At each end of an oil-filled track roller, a part fixed to the standing shaft must carry one half of the seal, stop the roller sideways and hang the roller in the frame. Distances run outward from the roller's middle.

- Shaft: 29.88 mm up to a shoulder at 32.2 mm, then 28.04 mm up to 76.5 mm, where a bolt clamps its end to the frame.
- Bronze bush flange: 30 to 42 mm across, ends at 32 mm and turns with the roller.
- Seal half: 38 mm inside, 55 outside, from 42.5 to 52.5 mm, pressed outward into a plain bore.
- The roller's rim ends at 48 mm, with a 63 mm bore. Mud must not get in easily between rim and this part.
- Frame seat: 34.2 mm wide, begins at 72.5 mm, open below.
- Loads: 8.8 kN upward at the seat and 8.4 kN outward from the bush.
- 3,000 a year.

Three jobs lie one behind the other on the axis, so this is a turned part in C45.

A 37 mm hub starts at 32.2 mm, 0.2 mm from the bush flange, and takes its side thrust. On about 260 mm² the 8.4 kN give 32 MPa. Next comes a cup, 61 mm outside, with a 55 mm bore for the seal half. It reaches 4.5 mm under the roller's rim with 1 mm of gap all round, which makes a labyrinth in front of the seal. A 34 mm neck then runs out to 76.3 mm and lies in the frame's seat.

The bore is 27.99 mm, 0.05 mm tight on the shaft. Over 44 mm of length that grips with an estimated 28 kN, well above the side thrust, and it also keeps the oil in. The neck stops 0.2 mm before the shaft's end, so the shaft, not the collar, is clamped by the end bolt.

CAD program (CadQuery, mm):

```python
"""Collar."""

import cadquery as cq

BEAM_W = 165
BEAM_T = 5
INSIDE = BEAM_W / 2 - BEAM_T
SHIM_T = 1
END_FLOAT = 0.2
SHAFT_END_D = 28
COLLAR_U = 32.2
COLLAR_END = 56
NECK_D = 34
WHEEL_SEAL, SEAL_U, LIP_D = (38, 55, 20), 42.5, 63  # metal face seal, the plane of its faces, and the bore of the lip over it
EDGE = 0.5

SEAL_BACK = SEAL_U + WHEEL_SEAL[2] / 2
COLLAR_HUB = WHEEL_SEAL[0] - 1


def collar_section(end):
    """A hub that takes the bush's side thrust, a cup for the standing half of the face seal, and for a roller the neck that lies in its seat."""
    bore_r = (SHAFT_END_D - 0.01) / 2
    hub_r = COLLAR_HUB / 2
    seal_r = WHEEL_SEAL[1] / 2
    cup_r = (LIP_D - 2) / 2
    neck_r = NECK_D / 2
    rim = SEAL_U + 1
    return (
        cq.Workplane("XZ")
        .polyline([
            (bore_r + EDGE, COLLAR_U),
            (hub_r - EDGE, COLLAR_U),
            (hub_r, COLLAR_U + EDGE),
            (hub_r, SEAL_BACK),
            (seal_r, SEAL_BACK),
            (seal_r, rim),
            (cup_r - EDGE, rim),
            (cup_r, rim + EDGE),
            (cup_r, COLLAR_END - EDGE),
            (cup_r - EDGE, COLLAR_END),
            (neck_r, COLLAR_END),
            (neck_r, end - EDGE),
            (neck_r - EDGE, end),
            (bore_r + EDGE, end),
            (bore_r, end - EDGE),
            (bore_r, COLLAR_U + EDGE),
        ])
        .close()
    )


ROLLER_HALF = INSIDE - SHIM_T

result = collar_section(ROLLER_HALF - END_FLOAT).revolve(360, (0, 0, 0), (0, 1, 0))
```
